The operator's touchscreen on a palletizing station sits in a sheet-metal pod that leans at 49° to the cabinet's flat roof. This part is the pod's face. A bent band of 1.52 mm sheet forms the top and sides: 320 mm wide outside, 260 mm long up the slope from the roof, with 14 mm inside corners.

Measured up the slope from the roof, the screen's body is 250 x 172 mm, centred at 152 mm. Its bezel is 296 x 229 mm, centred at 133 mm, and lies on the face. The screen weighs 2.2 kg and is screwed to the pod's back. The hall is dry but dusty, and 150 pods are built a year.

The face closes the pod and gives the bezel a flat seat, while the back carries the screen's weight. Thin sheet is therefore enough. I use 1.52 mm DC01, the band's own thickness, which makes the weld between them easy to balance. It is cut by laser and stays flat.

The panel is 316.4 mm wide with 14 mm upper corners, and sits inside the band with its face flush. The band measures 316.96 mm inside, and a panel of that full width would have no play: a band bent slightly narrow wouldn't take it. I therefore leave 0.3 mm at each side and at the top, a gap that the weld bridges. Its lower edge starts 1.3 mm up the slope. There the back of the sheet just meets the roof, and the small gap in front takes the weld.

The opening is 252 x 174 mm, 1 mm larger than the screen's body all round. The bezel hides its edge by 22 mm at the sides and 8.5 mm at the top, where the overlap is least. The pod is powder coated after it is welded to the roof.

CAD program (CadQuery, mm):

```python
"""Pod front."""

import math
import cadquery as cq

POD_W = 320
POD_L = 260
POD_R = 14
POD_ANGLE = 49
POD_T = 1.52
POD_PLAY = 0.3  # to the band, at each side and at the top
SCREEN_BODY = (250, 172, 152)


def sin(angle):
    return math.sin(math.radians(angle))


def cos(angle):
    return math.cos(math.radians(angle))


def rounded(w, h, r):
    return cq.Sketch().rect(w, h).vertices().fillet(r)


def pod_foot(z):
    """Where the roof cuts the pod, at that depth behind its face."""
    return -z * cos(POD_ANGLE) / sin(POD_ANGLE)


def pod_panel(y0):
    return (
        cq.Workplane("XY", origin=(0, y0, -POD_T))
        .box(
            POD_W - 2 * (POD_T + POD_PLAY),
            POD_L - POD_T - POD_PLAY - y0,
            POD_T,
            centered=(True, False, False),
        )
        .edges("|Z")
        .edges(">Y")
        .fillet(POD_R)
    )


w, h, y = SCREEN_BODY
window = (
    cq.Workplane("XY", origin=(0, y, 0))
    .placeSketch(rounded(w + 2, h + 2, 4))
    .extrude(-POD_T)
)

result = pod_panel(pod_foot(-POD_T)).cut(window)
```
